We need 12,000 hubs a year that carry two folding blades on a drone motor. Heights count from the motor's 38 mm seat, which has four M4 threads on a 26 mm circle and a central shaft head 16 mm across and 3 high; the motor's top face around the seat lies 2.5 mm lower. Each blade turns on an upright 6 mm pin 36 mm from the shaft, with a root 6 mm thick and 16.5 mm in radius between two 1 mm washers, a plate covers the blades from above, and the pin's nut and end hang 8.2 mm below the hub's arm; each blade pulls outward with 2.5 kN, lifts with 74 N, and must fold by 90° either way.

A thrown blade is the worst failure here, so the hub is milled from wrought 6061-T6 bar, which has no casting pores.

A round boss, 38 mm across and 21.5 mm high, sits on the motor. It leaves 0.5 mm to the swinging blade root. Its 16 mm bore centres on the shaft's head, so the screws, in 4.5 mm holes, needn't centre it.

Two arms, 20 mm wide and 7 mm thick, begin 6.5 mm up. That keeps the pins' ends 0.8 mm above the motor. Above the arms the boss stands 8 mm higher, exactly root and two washers, so the cover plate rests on the boss and doesn't pinch the blades.

If one arm took the whole 2.5 kN, the section beside its 6.1 mm hole would have 2,500 / (13.9 x 7) = 26 MPa of tension. The blade pulls 3.5 + 1 + 3 = 7.5 mm above the arm's middle, so bending adds 2,500 x 7.5 / (13.9 x 7² / 6) = 165 MPa. Together that is 191 MPa, below the 240 MPa that 6061-T6 bar bears at least before it yields; the blade's lift bends the arm the other way. Fillets of 8 mm lead the arms into the boss.

CAD program (CadQuery, mm):

```python
"""Propeller hub."""

import cadquery as cq

CLEAR = {3: 3.4, 4: 4.5}  # clearance holes, ISO 273 medium
PIVOT_D = 6
SHAFT_HEAD = 16
HUB_D, HUB_FOOT, HUB_ARM, HUB_W, HUB_PCD, BLADE_PIVOT = 38, 6.5, 7, 20, 26, 36
ROOT_T = 6
WASHER_T = 1
HUB_H = HUB_FOOT + HUB_ARM + ROOT_T + 2 * WASHER_T


def hub_arms():
    plane = cq.Workplane("XY", origin=(0, 0, HUB_FOOT))
    return (
        plane.slot2D(2 * BLADE_PIVOT + HUB_W, HUB_W)
        .extrude(HUB_ARM)
        .union(plane.circle(HUB_D / 2).extrude(HUB_ARM))
        .edges("|Z")
        .filter(lambda e: abs(e.Center().x) < HUB_D / 2)
        .fillet(8)
    )


hub = (
    cq.Workplane("XY")
    .circle(HUB_D / 2)
    .extrude(HUB_H)
    .union(hub_arms())
    .faces(">Z")
    .workplane(origin=(0, 0, 0))
    .hole(SHAFT_HEAD)
    .polarArray(HUB_PCD / 2, 45, 360, 4)
    .hole(CLEAR[4])
    .pushPoints([(BLADE_PIVOT, 0), (-BLADE_PIVOT, 0)])
    .hole(PIVOT_D + 0.1)
)

result = hub
```
